A freezer's control panel needs a clear front that covers the display opening and lets the keys and buzzer through. It is stuck to a flat plastic housing with 0.1 mm tape.

Positions are from the middle of the circuit board behind, x right and y up:
- Display opening: 54 × 22 mm, centred at (0, 18).
- Five keys at y = −32, x = −36, −18, 0, 18 and 36. Their caps are 6.8 mm across, stand 2.5 mm proud of the housing and travel 0.3 mm.
- Buzzer opening: 8 mm across at (−44, 34).

The housing is flat for at least 90 mm each way. People wipe the panel with 70% ethanol and press it with gloves on. 1,500 a year.

Ethanol decides the material: it crazes acrylic, while PET stays clear. The shape is flat, so the piece is laser-cut from sheet and needs no tool at this volume.

Thickness follows from the keys. With 1.5 mm of sheet and 0.1 mm of tape, the caps stand 0.9 mm proud, and still 0.6 mm when pressed, so a gloved finger can work them.

A square of 106 mm with 4 mm corners covers all the openings and leaves at least 5 mm of border for tape. The key holes are 7.6 mm, which gives the 6.8 mm caps 0.4 mm all round. Over the buzzer there are four 2 mm holes instead of one large one: sound gets out, and most of the opening stays covered. The display has no hole, so wiping cannot wet it from the front.

The model, in FreeCAD:

```python
"""Window."""

import math

import FreeCAD as App
import Part
from FreeCAD import Vector

KEYS = [Vector(18 * k, -32, 0) for k in range(-2, 3)]
BUZZER = Vector(-44, 34, 0)
WINDOW = (106, 1.5)


def polar(r, degrees):
    a = math.radians(degrees)
    return Vector(r * math.cos(a), r * math.sin(a), 0)


def pierce(shape, d, places, reach=4):
    rods = [Part.makeCylinder(d / 2, 2 * reach, p - Vector(0, 0, reach)) for p in places]
    return shape.cut(rods)


window = Part.makeBox(WINDOW[0], WINDOW[0], WINDOW[1], Vector(-WINDOW[0] / 2, -WINDOW[0] / 2, 0))
corners = [e for e in window.Edges if e.BoundBox.ZLength > WINDOW[1] / 2]
window = window.makeFillet(4, corners)
window = pierce(window, 7.6, KEYS)
window = pierce(window, 2, [polar(2.6, 90 * k) + BUZZER for k in range(4)])

result = window
Part.show(result)
```
